A fraction collector fills 70 test tubes per rack from a nozzle that moves above them. This is the upper part of the rack, which guides the tubes. Datum: the rack's underside and centre.
- Tubes: 18 x 150 mm, standing on a floor 19.5 mm up, in 5 x 14 places at 20.4 mm pitch. Rims must stay within 1 mm of their places.
- A shelf, 103.2 x 312.2 x 3 mm, with its underside 31 mm up, guides them below in 18.4 mm holes.
- Rack base: rim 31 mm up, 109 x 318 mm outside, 2.5 mm thick, present only at the ends and 16 mm along each side.
- A handle joins the front, 84 mm wide, from 79 to 98 mm up; it pulls with 6 N.
- The next rack is 111 mm away, centre to centre.
- Liquid levels should be visible from the side.
- Washed often, after contact with organic solvents.
- Two per machine, 2,000 a year.

Seventy accurate holes in each of 2,000 pieces is work for a mould. PP stands the washing and brief contact with the solvents, and welds to a PP base with a hot plate. Ultrasound won't do: PP damps it, so the horn should be within about 6 mm of the joint, and on the roof it would be 86 mm away. As drawn, the rim has nothing to spare for the melt. Before they are made, this rim and the base's must each be 0.5 mm longer, and the hot plate needs a pocket to clear the shelf. The melt leaves a bead nearly 1 mm proud, which must be trimmed off the long sides: the next rack, with a bead of its own, is only 111 - 109 = 2 mm away.

The tubes stand on the base, so this part only steadies them. Its roof is 3 mm thick with its top at 117 mm, and its holes are 18.4 mm, which leaves 2 mm webs at this pitch. With the shelf's underside 86 mm lower, the play lets a rim 52.5 mm above the roof stray by 0.2 + 0.4 x 52.5/86 = 0.44 mm. A small countersink helps tubes in.

Both long sides are open for 286 mm, up to 101 mm. Levels can be seen there and wash water runs out. The windows' ends lean 3 degrees, so the core can shut against the cavity and they need no slides.

The front wall is plain, so it needs no slide either. A label panel sunk 0.2 mm into it, from 42 to 63 mm up, would need one: its upper edge would be a 0.2 mm undercut, on which the cavity would catch as it lifts. A label can go on the plain wall.

The end walls are 2.5 mm thick, to match the base's rim. Inside and outside draft lean the same way, which keeps them even.

CAD program (build123d, mm):

```python
"""Rack top."""

from math import radians, tan
from build123d import *

WALL, DRAFT = 2.5, 0.7
SHUT_OFF = 3  # the lean of edges where a mould's halves meet
RACK_W = 109
RACK_L = 318
RACK_H = 117
SEAM_Z = 31
WINDOW_Z = 101
WINDOW_L = 286
DECK_T = 3
TUBE_HOLE, TUBE_PITCH, COLUMNS, ROWS = 18.4, 20.4, 5, 14
RIGHT = (1, 0, 0)
CUT = Mode.SUBTRACT


def block(x0, x1, y0, y1, z0, z1, mode=Mode.ADD):
    with Locations(((x0 + x1) / 2, (y0 + y1) / 2, (z0 + z1) / 2)):
        Box(abs(x1 - x0), abs(y1 - y0), abs(z1 - z0), mode=mode)


def prism(plane, corners, amount, taper=0, mode=Mode.ADD):
    """Extrudes an outline; a corner's third number is its radius."""
    with BuildSketch(plane) as outline:
        Polygon(*[corner[:2] for corner in corners], align=None)
        for x, y, r in [corner for corner in corners if len(corner) == 3 and corner[2]]:
            fillet(outline.vertices().sort_by_distance((x, y, 0))[0], r)
    return extrude(outline.sketch, amount, taper=taper, mode=mode)


def oblong(x0, x1, y0, y1, r=0):
    return [(x0, y0, r), (x1, y0, r), (x1, y1, r), (x0, y1, r)]


def centred(w, h, r=0):
    return oblong(-w / 2, w / 2, -h / 2, h / 2, r)


def pad(corners, z0, z1, mode=Mode.ADD, taper=DRAFT):
    """A drafted prism that narrows from z0 to z1."""
    way = 1 if z1 > z0 else -1
    return prism(Plane((0, 0, z0), RIGHT, (0, 0, way)), [(c[0], way * c[1], *c[2:]) for c in corners], abs(z1 - z0), taper, mode)


def hollow(corners, z0, z1):
    """A drafted pocket from z0 to a rounded floor at z1."""
    with BuildPart() as pocket:
        pad(corners, z0, z1)
        fillet(pocket.faces().sort_by(Axis.Z)[-1 if z1 > z0 else 0].edges(), 1)
    add(pocket.part, mode=CUT)


KNEE_Z = WINDOW_Z - 18
KNEE_Y = WINDOW_L / 2 - (KNEE_Z - SEAM_Z) * tan(radians(SHUT_OFF))  # the window's ends lean
RACK_WINDOW = [(-WINDOW_L / 2, SEAM_Z), (WINDOW_L / 2, SEAM_Z), (KNEE_Y, KNEE_Z), (WINDOW_L / 2 - 12, WINDOW_Z, 5), (12 - WINDOW_L / 2, WINDOW_Z, 5), (-KNEE_Y, KNEE_Z)]


def tube_holes(z):
    with Locations((0, 0, z)), GridLocations(TUBE_PITCH, TUBE_PITCH, COLUMNS, ROWS):
        CounterSinkHole(TUBE_HOLE / 2, TUBE_HOLE / 2 + 0.3, DECK_T, 60)


with BuildPart() as part:
    pad(centred(RACK_W, RACK_L, 5), SEAM_Z, RACK_H)
    fillet(part.faces().sort_by(Axis.Z)[-1].edges(), 2.5)
    hollow(centred(RACK_W - 2 * WALL, RACK_L - 2 * WALL, 5 - WALL), SEAM_Z, RACK_H - DECK_T)
    prism(Plane.YZ.offset(-RACK_W), RACK_WINDOW, 2 * RACK_W, mode=CUT)
    tube_holes(RACK_H)
    with BuildPart(mode=CUT):  # a groove, 0.4 deep, over the roof and sides behind the last row
        block(-RACK_W, RACK_W, WINDOW_L / 2 + 3, WINDOW_L / 2 + 4, SEAM_Z, RACK_H)
        pad(centred(RACK_W - 0.8, RACK_L), SEAM_Z, RACK_H - 0.4, CUT)

result = part.part
```
